A slim rod keeps a robot's tool level. Each of its ends turns on a pin that stands out from a lug; this is that pin.

- The rod's end holds two ball bearings side by side: 20 mm bore, 12 mm wide each, inner rings 27 mm across at the shoulder. They are to sit tight on the pin.
- Next comes a loose spacer, 10 mm long, then a lug 32 mm thick with a reamed 20 mm hole, into which the pin slides.
- Behind the lug are a heavy washer and an M12 screw, which draw everything together.
- A closed cap leaves 5 mm of length beyond the bearings.
- Worst rod force: 8.9 kN, estimated, across the pin.
- 400 a year.

The pin is a short cantilever. The force acts in the middle of the bearings, 12 + 10 = 22 mm from the lug, and bends the pin with 196 N m. The drilled end of the M12 hole just reaches that section, which leaves a modulus of 730 mm³ and a stress of about 270 MPa. Plain mild steel would yield there; quenched and tempered 42CrMo4 doesn't.

I turn it from bar and grind two diameters. 20.01 mm under the bearings gives a light press fit, and 19.98 mm beyond them slides into spacer and lug.

A head, 26 mm across and 3 mm thick, holds the bearings by their inner rings only and leaves 2 mm to the cap. The slim part is 40 mm long, 2 mm less than spacer and lug together, so the washer clamps the lug before it can touch the pin.

The model, in build123d:

```python
"""Rod pin."""

import math
from functools import cache
from typing import NamedTuple
from build123d import *

LEAD_IN = 0.5
SLIP = 0.04
BALL_FIT = 0.01
PITCH = {3: 0.5, 4: 0.7, 5: 0.8, 6: 1, 8: 1.25, 10: 1.5, 12: 1.75, 16: 2}
TAP_DRILL = {3: 2.5, 4: 3.3, 5: 4.2, 6: 5, 8: 6.8, 10: 8.5, 12: 10.2}
DRILL_POINT = 140
CENTRE_HOLE = 3
RING_LEAD = (0.9, 0.9 / math.tan(math.radians(30)))  # the mouth of a bore that an O-ring enters: width, depth
DOWN = (0, 0, -1)
FAR = (0, 1, 0)
BACK = (1, 0, 0)


class Holes(NamedTuple):
    """Holes from the points at, against out. kind: drilled, tapped or reamed. seat: diameter and height of a spot face above them; fine: a fine thread's pitch;
    runout: how far a blind hole is drilled past its thread, where that is less than usual."""
    at: list
    out: tuple
    d: float
    depth: float
    kind: str = "drilled"
    through: bool = True
    seat: tuple = ()
    fine: float = 0
    point: float = DRILL_POINT
    runout: float = 0

    @property
    def pitch(self):
        return self.fine or PITCH.get(self.d, 1)

    @property
    def drill(self):
        return {"tapped": self.d - self.fine if self.fine else TAP_DRILL.get(self.d), "reamed": round(self.d - 0.2, 2)}.get(self.kind, self.d)

    @property
    def drilled_depth(self):
        """A blind tapped or reamed hole is drilled deeper than it is finished."""
        return self.depth + (0 if self.through else self.runout or {"tapped": round(3 * self.pitch) + 1, "reamed": 2}.get(self.kind, 0))


class Turned(NamedTuple):
    """A turned piece: its steps (diameter, length) from z = start upward, outside and inside; rings: the bores that an O-ring enters."""
    outside: list
    inside: list = []
    start: float = 0
    rings: tuple = ()

    @property
    def end(self):
        return self.start + sum(length for _, length in self.outside)


LUG_THICK = 32
ROD_BEARING = (20, 42, 12)
PIN_SINK = (32, 12)  # recess for washer and screw in another rod's lugs: diameter, depth; it shortens REAR_ROD_PIN, which isn't built here


def rod_pin(sunk):
    shank = LUG_THICK + 8 - sunk
    return Turned([(ROD_BEARING[0] - SLIP / 2, shank), (ROD_BEARING[0] + BALL_FIT, 2 * ROD_BEARING[2]), (26, 3)], start=-shank - 2 * ROD_BEARING[2])


ROD_PIN, REAR_ROD_PIN = rod_pin(0), rod_pin(PIN_SINK[1])
ROD_PIN_TAP, REAR_ROD_PIN_TAP = (Holes([(0, 0, pin.start)], DOWN, 12, 25, "tapped", False) for pin in (ROD_PIN, REAR_ROD_PIN))


def plane(at, out):
    out, across = Vector(out), Vector(FAR if abs(out[0]) > 0.1 else BACK)
    return Plane(at, x_dir=across - out * across.dot(out), z_dir=out)


def outline(points, corner=0):
    """A flat face through the points, with rounded corners."""
    face = Face(Wire.make_polygon([(*p, 0) for p in points]))
    return face.fillet_2d(corner, face.vertices()) if corner else face


def spun(points):
    """A solid of revolution about z, from its half section (radius, z)."""
    return Solid.revolve(Face(Wire.make_polygon([(r, 0, z) for r, z in points])), 360, Axis.Z)


def skin(steps, start, inside=False, rings=()):
    """The half section (radius, z) along a row of turned steps, with every outer corner chamfered."""
    points, z, way = [], start, -1 if inside else 1
    for k, (d, length) in enumerate(steps):
        breaks = [d > 0 and (not 0 <= j < len(steps) or way * (d - steps[j][0]) > 2 * LEAD_IN) for j in (k - 1, k + 1)]
        r, end, (wide, deep) = d / 2, z + length, RING_LEAD if inside and d in rings else (LEAD_IN, LEAD_IN)
        points += [(r - way * wide, z), (r, z + deep)] if breaks[0] else [(r, z)]
        points += [(r, end - deep), (r - way * wide, end)] if breaks[1] else [(r, end)]
        z = end
    return points


def turn(piece):
    """Feature: revolves a turned piece's half section."""
    inner = skin(piece.inside or [(0, piece.end - piece.start)], piece.start, True, piece.rings)
    revolve(Plane.XZ.location * outline(skin(piece.outside, piece.start) + inner[::-1]), Axis.Z)


def cut(tool, places):
    with Locations(*places):
        add(tool, mode=Mode.SUBTRACT)


def drill(*patterns):
    """Feature: drilled, tapped and reamed holes with their spot faces."""
    for h in patterns:
        r, core = h.d / 2, h.drill / 2
        mouth = [(0, h.seat[1]), (h.seat[0] / 2, h.seat[1]), (h.seat[0] / 2, 0)] if h.seat else [(0, 0)]
        mouth += [(r + LEAD_IN, 0), (r, -LEAD_IN)] if h.kind == "reamed" else [(r, 0)]
        point = [(core, -h.depth), (core, -h.drilled_depth)] * (core < r) + [(0, -h.drilled_depth - core / math.tan(math.radians(h.point / 2)))]
        cut(spun(mouth + [(r, -h.depth)] + ([(0, -h.depth)] if h.through else point)), [plane(p, h.out) for p in h.at])


def turned_piece(shape, *holes, centred=False):
    with BuildPart() as piece:
        turn(shape)
        drill(*holes)
        if centred:
            add(spun([(0, shape.end - CENTRE_HOLE), (CENTRE_HOLE * math.tan(math.radians(30)), shape.end), (0, shape.end)]), mode=Mode.SUBTRACT)
    return piece.part


@cache
def make_rod_pin():
    return turned_piece(ROD_PIN, ROD_PIN_TAP)


result = make_rod_pin()
```
